- Large wheel of the first gear stage that rolls a robot's forearm; the ratio is to be about 10.
- Datum: the shaft's axis. The pinion's axis lies 116.25 mm from it.
- The pinion has 14 teeth of module 1.5, a 25 degree pressure angle and +0.3 profile shift. It is 28 mm wide.
- The shaft's seat is 35.05 mm across and 25 mm long. Its key is 10 mm wide, 22 mm long with round ends, and stands 3 mm proud.
- Torque: 600 N m at the peak, in both directions.
- Runs in oil, three shifts a day, with little play.
- 3,000 wanted each year.

The centre distance asks for 155 teeth in all, so the wheel has 141 and the ratio is 10.07. Its profile shift is -0.3, which balances the pinion's. It is 25 mm wide, so the pinion overlaps it.

At 600 N m a single pair of teeth sees about 1,500 MPa on its flanks. Only a hard case bears that, so I take 16MnCr5, hobbed, case-hardened and ground.

The key can't carry the torque alone. Its straight 12 mm would press on the hub with over 900 MPa. The work is done by the press fit: a 35 mm bore on the 35.05 mm seat grips with about 700 N m. For that I keep the hub a solid disc, as a thin web would weaken the grip. The key can't take over at the peak, so the grip has to be proved by test. It also needs the full 0.05 mm of interference: a bore at the top of H7 is 0.025 mm larger, which halves the grip to about 350 N m. So a plain H7 bore won't do. Each bore is ground to its own shaft, 0.05 to 0.06 mm under the measured seat. Wheel and shaft then get the same number and stay a pair. The program draws the bore at 35 mm, which suits a seat of just 35.05 mm.

The part in CadQuery (millimetres):

```python
"""Axis 4 wheel."""

import math
import cadquery as cq

# Wheel 4
module, teeth, shift, pressure, backlash = 1.5, 141, -0.3, 25, 0.03
radius = module * teeth / 2
width = 25
# The bore is ground to its own shaft, 0.05 to 0.06 under the measured seat; 35 suits a seat of 35.05
bore = 35
chamfer = 0.5

key_width = 10
key_height, key_depth = 8, 5  # DIN 6885: height, depth in the shaft
KEY_PLAY = 0.3  # over the key's back
key_top = bore / 2 + key_height - key_depth


def polar(radius, angle, centre=(0, 0)):
    return centre[0] + radius * math.cos(math.radians(angle)), centre[1] + radius * math.sin(math.radians(angle))


def toothed_outline():
    """The teeth that a rack generates; a gap lies on +x."""
    m, slope, tip = module, math.tan(math.radians(pressure)), 0.2 * module
    root = radius + m * (shift - 1.25)
    land = m * (math.pi / 4 + backlash / 2 - 1.25 * slope)
    corner = (land - tip * math.tan(math.radians(45 - pressure / 2)), root + tip)
    rack = [polar(tip, -a, corner) for a in (pressure, *range(30, 91, 10))]
    rack += [(land + slope * m * k / 20, root + m * k / 20) for k in range(3, 50)]

    def half_angle(r):
        reach = [(u, h, way * math.sqrt(max(r * r - h * h, 0))) for u, h in rack if h <= r + 1e-9 for way in (1, -1)]
        return math.degrees(max(math.atan2(s, h) - (s - u) / radius for u, h, s in reach))

    flank = [(r, half_angle(r)) for r in (root + m * k for k in (0, 0.06, 0.2, 0.5, 0.9, 1.55, 2.25))]
    pitch, edges = 360 / teeth, []
    for k in range(teeth):
        up = [cq.Vector(*polar(r, pitch * k + a)) for r, a in flank]
        down = [cq.Vector(*polar(r, pitch * (k + 1) - a)) for r, a in reversed(flank)]
        after = cq.Vector(*polar(root, pitch * (k + 1) + flank[0][1]))
        edges += [cq.Edge.makeThreePointArc(*up[j:j + 3]) for j in (0, 2, 4)]
        edges.append(cq.Edge.makeLine(up[-1], down[0]))
        edges += [cq.Edge.makeThreePointArc(*down[j:j + 3]) for j in (0, 2, 4)]
        edges.append(cq.Edge.makeLine(down[-1], after))
    return cq.Wire.assembleEdges(edges)


gear = (
    cq.Workplane("XY")
    .newObject([toothed_outline()])
    .toPending()
    .extrude(width)
    .faces(">Z")
    .workplane(origin=(0, 0, 0))
    .hole(bore)
)
gear = (
    gear.edges(cq.selectors.BoxSelector((-bore, -bore, -1), (bore, bore, width + 1), boundingbox=True))
    .edges("%CIRCLE")
    .chamfer(chamfer)
)

# A hub's keyway on +x
keyway = cq.Workplane("XY").box(key_top + KEY_PLAY, key_width, width, centered=(False, True, False))

result = gear.cut(keyway)
```
